A cord bends the spring of a wearable arm support. Its lower end must be held well out from the spring's clamp block, so that the cord clears the wearer's hanging arm.

- Datum: the block's side face, on the axis of a reamed seat, 13 mm H7 and 14 mm deep.
- The cord's middle lies 48 mm out and pulls square to the axis with 440 N.
- The cord's eye turns on two 8 mm bushes with flanges. They are 8 mm long together and need 0.2 mm of play.
- A cap closes the outer end with an M4 countersunk screw that enters by 5 mm.
- A leather cover has a 14 mm hole for the part, about 22 mm out.
- The pull rises and falls with every lift, 500,000 times.
- Low mass; outdoor use.
- 800 a year.

This is a cantilever with its load near the tip, so I give it the shape of one. At the block the moment is 440 x 48 = 21 N m, and 13 mm of diameter gives 98 MPa. From 3 to 26 mm out it tapers to 10 mm, where 440 x 22 = 9.7 N m again gives 99 MPa. So the taper is evenly stressed. I choose 7075-T6 for its margin under repeated load.

The foot is 13.03 mm, a press fit over nearly 13 mm of its length, and stands on the seat's floor. It runs on past the block's face without a step, but the seat's edge presses and frets on it there, at the highest moment, and so acts as a notch with a factor of about 2. The 98 MPa come and go, which makes 49 MPa either way about a mean of 49. With the notch, 2 x 49 / 159 + 49 / 570 = 0.70 of what 7075-T6 bears for 500 million cycles. That is enough for 500,000, with room for what the anodising takes. A short taper at its end starts it in the hole.

At 43.9 mm a shoulder carries the inner flange. Beyond it a journal of 7.96 mm runs 8.2 mm to the end face, which gives the eye its play. The M4 thread is 6.5 mm deep.

It is turned from bar, and anodised for the bushes to run on.

CAD program (FreeCAD, mm):

```python
"""Cord post."""

import FreeCAD as App
import Part
from FreeCAD import Vector

TAP_DRILL = {3: 2.5, 4: 3.3, 5: 4.2, 6: 5, 8: 7}
PITCH = {3: 0.5, 4: 0.7, 5: 0.8, 6: 1, 8: 1}
POST_SEAT = 14
POST_GRIP = 0.03
CORD_REACH = 48  # from the block's side face to the cord's middle, clear of the hanging arm
CORD_POST_D, CORD_POST_NECK, CORD_POST_TAPER = 13, 10, (3, 26)
BUSH_FLANGE = 1
END_PLAY = 0.2
LEAD_IN = 0.3
POST_D = 8
POST_PLAY = 0.04
EYE_T = 6
CORD_CAP_THREAD = 6.5


def turned(*profile):
    """A piece turned about z from its half section (r, z)."""
    points = [Vector(r, 0, z) for r, z in profile]
    face = Part.Face(Part.makePolygon(points + points[:1]))
    return face.revolve(Vector(0, 0, 0), Vector(0, 0, 1), 360)


def blind(d, depth, drill=None, run_on=None):
    """A tapped or reamed hole down from z = 0, with the room and the point that its drill leaves."""
    r = (drill or TAP_DRILL[d]) / 2
    floor = depth + (2 * PITCH[d] if run_on is None else run_on)
    step = [(r, -depth), (r, -floor)] if floor > depth else []
    return turned((0, 0), (d / 2, 0), (d / 2, -depth), *step, (0, -floor - 0.6 * r))


JOURNAL_L = EYE_T + 2 * BUSH_FLANGE + END_PLAY
CORD_SHOULDER, CORD_POST_L = CORD_REACH - JOURNAL_L / 2, CORD_REACH + JOURNAL_L / 2
CORD_POST_PROFILE = [(0, CORD_POST_L), (3.6, CORD_POST_L), ((POST_D - POST_PLAY) / 2, CORD_POST_L - 0.4), ((POST_D - POST_PLAY) / 2, CORD_SHOULDER),
                     (CORD_POST_NECK / 2, CORD_SHOULDER), (CORD_POST_NECK / 2, CORD_POST_TAPER[1]), ((CORD_POST_D + POST_GRIP) / 2, CORD_POST_TAPER[0]),
                     ((CORD_POST_D + POST_GRIP) / 2, 1 - POST_SEAT), (CORD_POST_D / 2 - LEAD_IN, -POST_SEAT), (0, -POST_SEAT)]

post = turned(*CORD_POST_PROFILE)
post = post.cut(blind(4, CORD_CAP_THREAD).translated(Vector(0, 0, CORD_POST_L)))

result = post
Part.show(result)
```
